An idler gear between two others in a robot's wrist needs a fixed pin to run on. From the housing's flat face, the datum, the parts stack up as follows: a 1 mm thrust washer with a 25.1 mm bore, then the gear, 14 mm thick, with a 25 × 32 × 12 needle bearing pressed into it that has no inner ring. The face has a 12 mm hole, 6 mm deep, with an M6 thread beyond it, and a cover closes the space 19 mm above. Both meshes push the same way, together 2,180 N, at up to 2,970 rpm in grease. One pin goes in each robot, 400 a year.

The needles run straight on the pin, so its journal has to be a hard, ground raceway. I turn it from 16MnCr5, case-harden it, and grind the 25 mm journal and the foot.

The foot is 11.98 mm across and 5 mm long. It centres the pin in the housing's hole and carries the side load, while the shoulder above it sits flat on the face. The force acts 8 mm above that face, which makes 17 N m, and one M6 screw through the middle holds the shoulder down against it.

A 40 mm head keeps the gear on. It starts at 15.2 mm, so washer and gear have 0.2 mm of axial play. The top ends at 17.5 mm, 1.5 mm under the cover, and the screw's head is sunk in a counterbore to stay below it.

The model, in build123d:

```python
"""Idler pin."""

from collections import namedtuple
from build123d import *

X, Y, Z = Vector(1, 0, 0), Vector(0, 1, 0), Vector(0, 0, 1)
PITCH = {3: 0.5, 4: 0.7, 5: 0.8, 6: 1, 8: 1.25, 10: 1.5, 12: 1.75, 16: 2}
CLEAR = {3: 3.4, 4: 4.5, 5: 5.5, 6: 6.6, 8: 9, 10: 11, 12: 13.5, 16: 17.5, 20: 22}
COUNTERBORE = {5: 10, 6: 11, 8: 15, 10: 18}
CUP_FIT = 0.02
Bearing = namedtuple("Bearing", "bore d width")
HK2512 = Bearing(25, 32, 12)
IDLER_WASHER = Bearing(25.1, 42, 1)
Gear = namedtuple("Gear", "module teeth width bore hub_d length journal", defaults=[0])
IDLER = Gear(2, 33, 14, 32, 0, 14)
DOWN_Y = 132
CHANNEL_TOP = -141


def facing(out, at=(0, 0, 0), turned=0):
    """The plane through a point that looks along out, turned about it."""
    plane = Plane(at, Y if abs(out.X) > 0.8 else X, out)
    return Plane(plane.location * Rot(0, 0, turned))


def outline(corners, plane=Plane.XY):
    """A closed sketch through corners (x, y) or (x, y, radius)."""
    with BuildSketch(plane) as sketch:
        Polygon(*[c[:2] for c in corners], align=None)
        for c in corners:
            if len(c) > 2:
                fillet(sketch.vertices().sort_by_distance((*c[:2], 0))[0], c[2])
    return sketch.sketch


def turn(profile, plane=Plane.XY, mode=Mode.ADD):
    """Revolves a profile of (radius, height) about the plane's normal."""
    revolve(outline(profile, Plane(plane.origin, plane.x_dir, -plane.y_dir)), Axis(plane.origin, plane.z_dir), mode=mode)


def rod(d, start, end, plane=Plane.XY, mode=Mode.ADD):
    turn([(0, start), (d / 2, start), (d / 2, end), (0, end)], plane, mode)


Seat = namedtuple("Seat", "plane d depth lead", defaults=[1])


def drill_size(holes):
    if holes.kind in ("tapped", "threaded"):
        return round(holes.d - PITCH[holes.d] + 0.01, 1)
    return holes.d - 0.2 if holes.kind in ("reamed", "fitted") else holes.d


def drill_depth(holes):
    """How deep the full diameter of the drill goes under a blind thread or a reamed hole."""
    return holes.depth + (3 * PITCH[holes.d] if holes.kind == "tapped" else 0.5)


def machine(*features):
    for f in features:
        with BuildPart(mode=Mode.PRIVATE) as cutter:
            r = f.d / 2
            if isinstance(f, Seat):
                turn([(0, 0), *([(r + f.lead, 0)] if f.lead else []), (r, -f.lead), (r, -f.depth), (0, -f.depth)])
            elif f.kind in ("tapped", "reamed"):
                core, deep = drill_size(f) / 2, drill_depth(f)
                above = 1 if f.kind == "reamed" else 0
                turn([(0, above), (r, above), (r, -f.depth), (core, -f.depth), (core, -deep), (0, -deep - 0.6 * core)])
            elif f.kind == "drilled":
                turn([(0, 0), (r, 0), (r, -f.depth), (0, -f.depth - 0.6 * r)])
            else:
                rod(f.d, -f.depth, 0)
        with Locations(*([f.plane] if isinstance(f, Seat) else [facing(f.out, p) for p in f.points])):
            add(cutter.part, mode=Mode.SUBTRACT)


IDLER_SEAT = Seat(facing(-Z, (0, DOWN_Y / 2, CHANNEL_TOP)), 12, 6, 0.5)
Round = namedtuple("Round", "outside inside")
PIN_FOOT, PIN_JOURNAL, PIN_HEAD, IDLER_GRIP = (IDLER_SEAT.d - CUP_FIT) / 2, HK2512.bore / 2, IDLER_WASHER.width + IDLER.width + 0.2, 10
IDLER_PIN = Round([(5.5, -5), (PIN_FOOT, -4.5), (PIN_FOOT, 0), (PIN_JOURNAL - 0.5, 0), (PIN_JOURNAL, 0.5), (PIN_JOURNAL, PIN_HEAD), (20, PIN_HEAD), (20, 17), (19.5, 17.5)],
                  [(CLEAR[6] / 2, -5), (CLEAR[6] / 2, IDLER_GRIP), (COUNTERBORE[6] / 2, IDLER_GRIP), (COUNTERBORE[6] / 2, 17.5)])


def turned(shape, *holes, plane=Plane.XY):
    with BuildPart() as piece:
        turn(shape.outside + shape.inside[::-1], plane)
        machine(*holes)
    return piece.part


result = turned(IDLER_PIN)
```
